- Keeps a hollow-shaft gearbox on its drive shaft by clamping it against a shoulder at the far end.
- Datum: the outer end face of the gearbox's hollow shaft, 40 mm outside and 25 mm bore.
- The solid shaft ends 2 mm inside that face and has an M10 thread, 21 mm deep, in its end.
- A fixed bearing cover, 80 mm across, surrounds the hollow shaft and lies 1 mm behind the datum.
- The M10 x 30 hexagon screw clamps with about 20 kN. A key carries the torque, so none passes here.
- Everything but the cover turns at up to 150 rpm, both ways.
- Twelve needed a year, for a dry hall.

The disc must press on the hollow shaft and stay off the cover, which is only 1 mm behind. At 38.1 mm it lies inside the 40 mm turning face, yet still covers a ring outward from the 25 mm bore. That ring is about 590 mm², so 20 kN gives 34 MPa.

Thickness comes from bending. The screw head pushes near a radius of 7 mm and the hollow shaft pushes back near 15.5 mm. At 10 mm thick the disc sees roughly 120 MPa on average across a diameter, but about 250 MPa at the edge of the hole. C45 yields above 300 MPa, so the disc holds, though not by a wide margin.

Its face is flat. The 2 mm gap to the solid shaft's end then guarantees that the disc clamps the gearbox and doesn't land on the solid shaft first. The screw passes 10 mm of disc and the gap, and so reaches 18 mm into the 21 mm thread without bottoming. The central hole is 11 mm, clear of the M10 thread. It is turned from bright bar, the edges are broken by 0.5 mm, and it is zinc-plated.

The model, in build123d:

```python
"""Shaft end disc."""

from build123d import *

CLEAR = {4: 4.8, 5: 5.5, 6: 6.6, 8: 9, 10: 11, 12: 13.5}
END_DISC_D, END_DISC_T = 38.1, 10  # clamps the gearbox against the shaft's shoulder
ON_FLOOR = (Align.CENTER, Align.CENTER, Align.MIN)

with BuildPart() as part:
    Cylinder(END_DISC_D / 2, END_DISC_T, align=ON_FLOOR)
    chamfer(part.edges().filter_by(GeomType.CIRCLE), 0.5)
    Hole(CLEAR[10] / 2)

result = part.part
```
